Please design the piece that holds a small servo motor in the wall of a cast robot arm and lets its belt be tightened.

Datum is the motor's axis, with y along the belt to within 12 degrees. The motor has a 40 mm square flange, a pilot of 30 mm that stands 2.5 mm high, and four clearance holes for M3 on a 46 mm circle, at 45 degrees. It hangs inward through a window in the wall, 44 mm wide in x and at least 46 in y. Round the window the wall is milled flat, with M3 threads at x = ±26, y = ±11. The belt runs outside the wall, up to 16 mm from the motor's face, and pulls with up to 150 N.

The motor must move at least 2 mm each way along y, and stay put once set. It is dry inside the arm. Two such places per robot: 3,000 a year.

The motor hangs inside and the wall's threads face outward, so a flat plate across the window does the job. I laser cut it from 3 mm DC01 and zinc plate it. Steel lets me tap the motor's four M3 threads straight into the sheet, with six turns each. Aluminium of that thickness would hold them less well. 3 mm also swallows the 2.5 mm pilot, in a hole of 30.2.

The plate is 61 mm wide, so it bears on 8.5 mm of wall at each side of the window, and 44 mm along the belt. Four slots, 3.4 mm wide, let it slide 3 mm each way. Their screws need washers, because a bare M3 head bears poorly over a slot.

The belt's 150 N is easily held by friction: four screws at about 1.5 kN each and a coefficient of 0.15 give 900 N.

The part in build123d (millimetres):

```python
"""Slide plate."""

from collections import namedtuple
from build123d import *

CLEARANCE = {2.5: 2.9, 3: 3.4, 4: 4.5, 5: 5.5, 6: 6.6, 8: 9, 10: 11}
Keying = namedtuple("Keying", "width length sunk screw wall boss")
KEY_2 = Keying(2, 8, 1.2, (3, 8), 2.5, 14)
Servo = namedtuple("Servo", "watts amps frame corner pilot pcd screw lengths encoder_d shaft_d shaft key grams")
SERVO_50 = Servo(50, 0.6, 40, 53, 30, 46, 3, (5, 31, 22, 14), 36, 8, 12, KEY_2, (220, 70, 160, 40))
SLIDE_PLATE, SLIDE_SLOTS, SLIDE_TRAVEL = (61, 44, 3), (52, 22), 6  # plate: x, y, thickness; slot middles apart in x and y; travel from end to end


def around(centre, pcd, angles):
    return [centre * Rot(0, 0, angle) * Pos(pcd / 2, 0, 0) for angle in angles]


def spread(count, first=0):
    return [first + 360 * k / count for k in range(count)]


def pierce(points, d):
    with Locations(*points):
        Circle(d / 2, mode=Mode.SUBTRACT)


def motor_holes(servo, x):
    pierce([(x, 0)], servo.pilot + 0.2)
    pierce(around(Pos(x, 0, 0), servo.pcd, spread(4, 45)), servo.screw)


with BuildPart() as plate:
    with BuildSketch():
        RectangleRounded(*SLIDE_PLATE[:2], 6)
        motor_holes(SERVO_50, 0)
        with GridLocations(*SLIDE_SLOTS, 2, 2):
            SlotCenterToCenter(SLIDE_TRAVEL, CLEARANCE[3], rotation=90, mode=Mode.SUBTRACT)
    extrude(amount=SLIDE_PLATE[2])

result = plate.part
```
